- Lifts the drive magnet of a vibrating bowl feeder to its working height.
- Datum: the feeder base's top, on the bowl's axis.
- Magnet: its foot is 44 x 96. With a 1 mm shim under it, the foot must lie at 40.
- Fixing: two M6 screws at y ±41 pass down through foot and shim into threads in the base.
- Room: three spring blocks surround the axis. Their inner faces lie 57 from it, square to the directions 0, 120 and 240 degrees from x.
- Load: the magnet pulls upward with up to 600 N, 100 times a second.
- The air gap above the magnet is only 0.5, so the height must not settle.
- Dry, under a cover. 10 a year.

The gap above the magnet is half a millimetre, so the support has to be solid and flat. I use a squared aluminium block, 44 x 96 x 39, with two 6.6 holes. The shim makes up the last millimetre to 40 and takes the tolerances of the parts above.

The plan matches the magnet's foot, so the whole foot is supported. At the corner nearest a spring block it reaches 52.6 from the axis, which leaves 4.4 mm.

The long M6 screws run through into the base. They keep the block in compression while the magnet pulls, so the 600 N never loads a thread in aluminium. Spread over 44 x 96, that force is only 0.14 MPa. Aluminium is also non-magnetic, so it doesn't lead the magnet's field down into the steel base.

The model, in CadQuery:

```python
"""Magnet stand."""

import cadquery as cq

CLEARANCE = {3: 3.4, 4: 4.5, 5: 5.5, 6: 6.6, 8: 9, 10: 11}
MAGNET_STAND = (2 * 22, 2 * 48, 39)
MAGNET_SCREWS = [(0, -41), (0, 41)]

stand = (
    cq.Workplane("XY")
    .box(*MAGNET_STAND, centered=(True, True, False))
    .faces(">Z")
    .workplane(origin=(0, 0, 0))
    .pushPoints(MAGNET_SCREWS)
    .hole(CLEARANCE[6])
)

result = stand
```
